- Body of a hollow robot wrist, 200 a year. Datum: where bend axis x crosses twist axis z; the tool points to −z.
- Fork: inner faces at x = −41 and 67.
- Bend reducer: 60 mm spigot, end at x = −36; eight M3 on 27 mm radius, ±11.25° and ±33.75° from ±y.
- Trunnion: face x = 64, 30 mm spigot, four M3 on 39 mm circle at 45°.
- Cross-shaft bearing: 16 × 5 mm, from x = 19.
- Pinion sleeve: 28 mm, at x = 40, y = 0.5, z = −76 to −26; two M4 set screws from +x at z = −50, y = −4 and 5. Seal above: 30 × 5 mm, top at z = 22.
- Tool bearing: 80 mm, z = −112 to −99, 1.5 mm proud. Cap: ten M4 on 98 mm circle from 18°.
- Gears: 65.6 and 17.6 mm, z = −97 to −87.
- Cable guide: 40 mm tube; keyed collar, z = −74.6 to −72.
- Zeroing holes: 4 mm, 5 mm deep, radial; one at x = −32.5, 60° from +y towards +z, in line with the forearm's, one at z = −88 on +y, in line with the tool flange's.
- Bend torque: 56 N m peak.

Two crossing axes, an offset pinion and a cable all meet here, so one casting holds every bearing in line. It is sand-cast in A356, because its weight loads every axis behind it, with one core for the gear room. Four sides are then milled.

The body is a 110 mm ring round the tool bearing. Its M4 threads leave 7 mm of metal to the 80 mm seat and 4 mm outside. A lobe beside the ring carries the pinion sleeve, and a short barrel carries the trunnion.

On the reducer's side, an 88 mm disc, 11 mm thick, runs down into the ring through a neck about 56 mm wide, which is left as cast, about 15 mm thick. At peak torque the neck sees 56 N m / (15 × 56² / 6 mm³) = 7 N/mm².

The disc's outer face is at x = −38 and the trunnion's at 64, so both stand 3 mm off the fork.

The part in CadQuery (millimetres):

```python
"""Wrist."""

import math
import cadquery as cq


def ring_of(count, pcd, start=0.0, at=(0, 0)):
    """Places on a bolt circle."""
    return [polar(pcd / 2, start + 360 * k / count, at) for k in range(count)]


def polar(r, angle, at=(0, 0)):
    return at[0] + r * math.cos(math.radians(angle)), at[1] + r * math.sin(math.radians(angle))


DRAFT, STOCK = 1.2, 3
LEAD = 0.5
LIGHT_PRESS = 0.01  # the interference of a bearing ring in its seat
PITCH = {3: 0.5, 4: 0.7}
CLEAR = {3: 3.4}
ZERO_PIN = 4
ZERO_DEPTH = 5
O = (0, 0)
WAVE17 = dict(output=60, holes=[polar(27, a + b) for a in (0, 180) for b in (-33.75, -11.25, 11.25, 33.75)])
J5_FACE = -36
RING_R = 55
RING_TOP = -68
RING_END = -112
HUB_ROOF = -72
J6_MODULE = 0.8
J6_PINION = 20
J6_WHEEL = 80
RING_FACE = RING_END + 1.5
GEAR_ROOM_TOP = -75
LOBE = (J6_MODULE * (J6_PINION + J6_WHEEL) / 2, 0)
LOBE_R, LOBE_FOOT, LOBE_TOP, WRIST_NEAR = 20, (23, -94), 22, 64
DISC_R, DISC_OUT, DISC_IN = 44, -38, -27
CAP_SCREWS = ring_of(10, 98, 18)
TRUNNION_SCREWS = ring_of(4, 39, 45)
J6_BEARING, J6_GEAR_Z, SHAFT_BEARINGS = RING_END, (-97, -87), (-32, -74)
TIP_BEARING = 19
TIP_MOUTH = 24.5
GUIDE_KEY = [(0, 0, 24.5), (0, 28, 4.5)]
ECCENTRIC = 0.5
ECCENTRIC_D = 28
ECCENTRIC_AT, ECCENTRIC_SCREWS = (LOBE[0], ECCENTRIC), (-4.5, 4.5)
SLEEVE_SCREW = -50
ON_X = "YZ"  # sketch (y, z), height along +x
ON_Z = "XY"
ROUND_X = "YX"  # profile (radius, x)
ROUND_Z = "XZ"  # profile (radius, z)


def normal(p, q):
    """The angle of the outward normal of the straight from circle p to circle q."""
    return math.atan2(q[1] - p[1], q[0] - p[0]) - math.acos((p[2] - q[2]) / math.dist(p[:2], q[:2]))


def slab(on, circles, start, end):
    """An outline drawn anticlockwise round circles (a, b, r), extruded from start to end."""
    normals = [normal(p, q) for p, q in zip(circles, circles[1:] + circles[:1])]
    path = cq.Workplane(on).workplane(offset=start)
    for k, (a, b, r) in enumerate(circles):
        turn = (normals[k] - normals[k - 1]) % math.tau
        arrive, middle, leave = [
            (a + r * math.cos(normals[k - 1] + turn * f), b + r * math.sin(normals[k - 1] + turn * f))
            for f in (0, 0.5, 1)
        ]
        path = path.lineTo(*arrive) if k else path.moveTo(*arrive)
        path = path.threePointArc(middle, leave)
    return path.close().extrude(end - start)


def turned(profile, on=ROUND_Z, at=O):
    """A revolve of (radius, height) corners."""
    return cq.Workplane(on, origin=(*at, 0)).polyline(profile).close().revolve(360, (0, 0, 0), (0, 1, 0))


def holes(on, places, d, start, end):
    return cq.Workplane(on).workplane(offset=start).pushPoints(places).circle(d / 2).extrude(end - start)


def block(x0, x1, y0, y1, z0, z1):
    return cq.Workplane("XY", origin=(x0, y0, z0)).box(x1 - x0, y1 - y0, z1 - z0, centered=False)


def seat(on, at, d, mouth, floor):
    """A bore with a lead-in at its mouth."""
    way = math.copysign(1, floor - mouth)
    return turned([(0, mouth), (d / 2 + LEAD, mouth), (d / 2, mouth + way * LEAD), (d / 2, floor), (0, floor)], on, at)


def tapped(on, places, m, face, depth, side):
    """Blind threads in a face that looks to that side, drilled three pitches deeper."""
    thread = holes(on, places, m, face + side, face - side * depth)
    drill = holes(on, places, round(m - PITCH[m] + 0.04, 1), face, face - side * (depth + 3 * PITCH[m]))
    return thread.union(drill)


ZERO_SPOTS = [
    cq.Plane((-32.5, *polar(DISC_R, 60)), (1, 0, 0), (0, *polar(1, 60))),
    cq.Plane((0, RING_R, -88), (0, 0, 1), (0, 1, 0)),
]


def wrist_skin():
    ring = (
        turned([(0, RING_FACE), (RING_R, RING_FACE), (RING_R, RING_TOP - 2.5), (0, RING_TOP)])
        .edges("%CIRCLE").edges(">Z").fillet(4)
    )
    lobe = (
        turned([(0, RING_FACE), (LOBE_FOOT[0], RING_FACE), LOBE_FOOT, (LOBE_R, LOBE_FOOT[1] + 4),
                (LOBE_R, LOBE_TOP + STOCK), (0, LOBE_TOP + STOCK)], ROUND_Z, LOBE)
        .edges("%CIRCLE").edges(">>Z[1] or >>Z[2]").fillet(3)
    )
    trunnion = (
        turned([(0, 30), (21, 30), (23.8, 44), (23.8, WRIST_NEAR), (0, WRIST_NEAR)], ROUND_X)
        .edges("%CIRCLE").edges("<X").fillet(3)
    )
    tip = (
        turned([(0, TIP_BEARING - 5), (11, TIP_BEARING - 4.5), (12.5, 32), (0, 32)], ROUND_X)
        .edges("%CIRCLE").edges("<X").fillet(2)
    )
    # the disc and its foot, with draft to either side of y = 0
    out, inner, lean = DISC_OUT - 2.5, DISC_IN + 2.5, 50 * math.tan(math.radians(DRAFT))
    drafted = (
        cq.Workplane("XY", origin=(0, 0, -90))
        .polyline([(out, 0), (out + lean, -50), (inner - lean, -50), (inner, 0), (inner - lean, 50), (out + lean, 50)])
        .close()
        .extrude(150)
    )
    disc = slab(
        ON_X, [(0, 0, DISC_R), (-24, RING_TOP - 6, 4), (24, RING_TOP - 6, 4)], DISC_OUT - 3, DISC_IN + 3
    ).intersect(drafted)
    return ring.union(lobe).union(trunnion).union(tip).union(disc)


part = (
    wrist_skin()
    .cut(block(0, 70, -30, 30, LOBE_TOP, 40))
    .cut(block(DISC_OUT - 5, DISC_OUT, -50, 50, -52, 50))
    .cut(block(DISC_IN, DISC_IN + 5, -50, 50, -40, 50))
    .cut(seat(ROUND_X, O, WAVE17["output"], DISC_OUT, J5_FACE))
    .cut(holes(ON_X, WAVE17["holes"], CLEAR[3], DISC_OUT, DISC_IN + 1))
)

# cross shaft and pinion shaft
part = (
    part.cut(seat(ROUND_X, O, 30, WRIST_NEAR, LOBE[0]))
    .cut(tapped(ON_X, TRUNNION_SCREWS, 3, WRIST_NEAR, 7, 1))
    .cut(holes(ON_X, [O], 18, TIP_MOUTH, LOBE[0]))
    .cut(seat(ROUND_X, O, 16 - LIGHT_PRESS, TIP_MOUTH, TIP_BEARING))
    .cut(holes(ON_X, [O], 13, TIP_BEARING - 1, LOBE[0]))
    .cut(seat(ROUND_Z, LOBE, 30, LOBE_TOP, -24))
    .cut(holes(ON_Z, [ECCENTRIC_AT], ECCENTRIC_D, SHAFT_BEARINGS[1] - 2, -20))
    .cut(holes(ON_Z, [LOBE], 19, J6_GEAR_Z[0] - 0.6, 0))
    .cut(holes(ON_X, [(ECCENTRIC + y, SLEEVE_SCREW) for y in ECCENTRIC_SCREWS], 4, LOBE[0], 70))
)

# flange
part = (
    part.cut(seat(ROUND_Z, O, 80, RING_FACE, J6_BEARING + 13))
    .cut(holes(ON_Z, [O], 70, RING_END, GEAR_ROOM_TOP))
    .cut(slab(ON_Z, GUIDE_KEY, -80, HUB_ROOF))
    .cut(holes(ON_Z, [O], 40, -80, -60))
    .cut(tapped(ON_Z, CAP_SCREWS, 4, RING_FACE, 11, -1))
)
for spot in ZERO_SPOTS:
    part = part.cut(holes(spot, [O], ZERO_PIN, -ZERO_DEPTH, 2))

result = part
```
